The part holds the motor's stator in a robot's wrist joint, and carries bearing and brake. Datum: the gear case's rear face; distances run rearward.

- Gear case: a centring boss 59.96 mm across, 3 high. Six M3 screws at 35.5 mm radius, from 30°, pass through both parts into the housing.
- Stator: 54 mm across, from 3.5 to 30.5, to be bonded.
- Rear bearing: 26 mm outside, from 30.5 to 35.5. It must slide axially under a wave washer that takes 1 mm and presses with 80 N.
- Brake solenoid: on a face at 37.5, by two M3 screws 16 mm apart, 22.5 mm out at 240°.
- Brake hub: on the motor's shaft, 20.96 mm across where it turns in the casing's rear opening.
- Circuit board at 47, on three spacers 40 mm long with M3 studs, at 34.5 mm radius: 60, 180, 300°.
- Motor lead, 3.5 mm, leaves at 21.5 mm radius, 180°.
- The housing's bore is 80 mm.
- 1.67 N m peak. 360 a year.

Stator, bearing and gear case must share one axis, and the stator's heat has to reach the housing. A flanged cup turned from aluminium does both.

The flange is 77.5 mm across and 7 thick, so the 40 mm spacers bring the board to 47. It has six clear holes for the case screws and three M3 threads for the spacers.

The bore steps down from the front: 60 for the boss, 54.06 for the stator with its adhesive, then 52, whose step stops the stator at 30.5. The wall round the stator is 2.5 mm.

The end wall is 6 mm thick, enough thread for the solenoid's M3 screws. The bearing's bore is 26.012 mm, so its outer ring can slide. A lip 1 mm thick, open to 23 mm, backs the wave washer. A 5.5 mm hole lets the motor lead out.

The part in CadQuery (millimetres):

```python
"""Small motor casing. z runs rearward; the gear case's rear face, the brief's datum, lies at z = -6."""

import cadquery as cq

out = 58
post_r, post_angles = 34.5, (60, 180, 300)
spigot = 11.5
floor = 4
bolt_r, m = 35.5, 3
hub_floor = 5.5
gear = 26.5
plate, case_d, ball = 4, 78, (17, 26, 5)
stator_d, stator_bore_d, stator_at = 54, 32, -2.5
rear, wheel_d = 31.5, 35
lead_d = 3.5

STATOR_LENGTH = 27
CASING_WALL = 2.5
CASING_FLANGE = 7
CASING_PILOT = 3
BOLTS = 6
BRAKE_ANGLE = 240
MOTOR_LEAD_ANGLE = 180
SOLENOID_EARS = 8

socket_floor = spigot + 0.5 - out
hub_at = socket_floor + floor
cup_at = hub_at + hub_floor
plate_at = cup_at + gear  # the circular spline's seat
casing_at = plate_at + plate
post_at = casing_at + CASING_FLANGE
lead_r = (stator_d + stator_bore_d) / 4
GLUE = 0.06
BEARING_FIT = 0.012
CLEAR = {3: 3.4}


def half_section(points, edge=0.4):
    """The section of a turned piece from (radius, z) points, with its square outside edges broken."""
    points = [cq.Vector(*p) for p in points]
    broken = []
    for a, b, c in zip(points[-1:] + points[:-1], points, points[1:] + points[:1]):
        come, go = b - a, c - b
        size = min(edge, come.Length / 2.5, go.Length / 2.5)
        if come.cross(go).z > 0:
            broken += [b - come.normalized() * size, b + go.normalized() * size]
        else:
            broken.append(b)
    return cq.Workplane("XZ").polyline([(p.x, p.y) for p in broken]).close()


def steps(*rows):
    """(radius, z) points of a stepped contour from rows of (diameter, from z, to z)."""
    return [(d / 2, z) for d, *ends in rows for z in ends]


pilot, stator_end = casing_at + CASING_PILOT + 0.2, stator_at + STATOR_LENGTH
wall = rear - stator_end - 1

outside = steps(
    (case_d - 0.5, casing_at, post_at),
    (stator_d + 2 * CASING_WALL, post_at, rear),
)
inside = steps(
    (stator_d + 6, casing_at, pilot),
    (stator_d + GLUE, pilot, stator_end),
    (stator_d - 2, stator_end, rear - wall),
    (ball[1] + BEARING_FIT, rear - wall, rear - 1),
    (ball[1] - 3, rear - 1, rear),
)
part = half_section(outside + inside[::-1]).revolve(360, (0, 0, 0), (0, 1, 0))

# Flange: case screws and tapped post holes
flange = cq.Workplane("XY", origin=(0, 0, post_at))
part = (
    part.copyWorkplane(flange)
    .polarArray(bolt_r, 180 / BOLTS, 360, BOLTS)
    .hole(CLEAR[m])
)
part = (
    part.copyWorkplane(flange)
    .polarArray(post_r, post_angles[0], 360, len(post_angles))
    .hole(3)
)

# Rear wall: tapped solenoid holes and the motor lead's hole
rear_face = cq.Workplane("XY", origin=(0, 0, rear))
solenoid_x = wheel_d / 2 + 2 + 3
part = (
    part.copyWorkplane(rear_face.transformed(rotate=(0, 0, BRAKE_ANGLE)))
    .pushPoints([(solenoid_x, -SOLENOID_EARS), (solenoid_x, SOLENOID_EARS)])
    .hole(3)
)
part = (
    part.copyWorkplane(rear_face.transformed(rotate=(0, 0, MOTOR_LEAD_ANGLE)))
    .pushPoints([(lead_r, 0)])
    .hole(lead_d + 2)
)

result = part
```
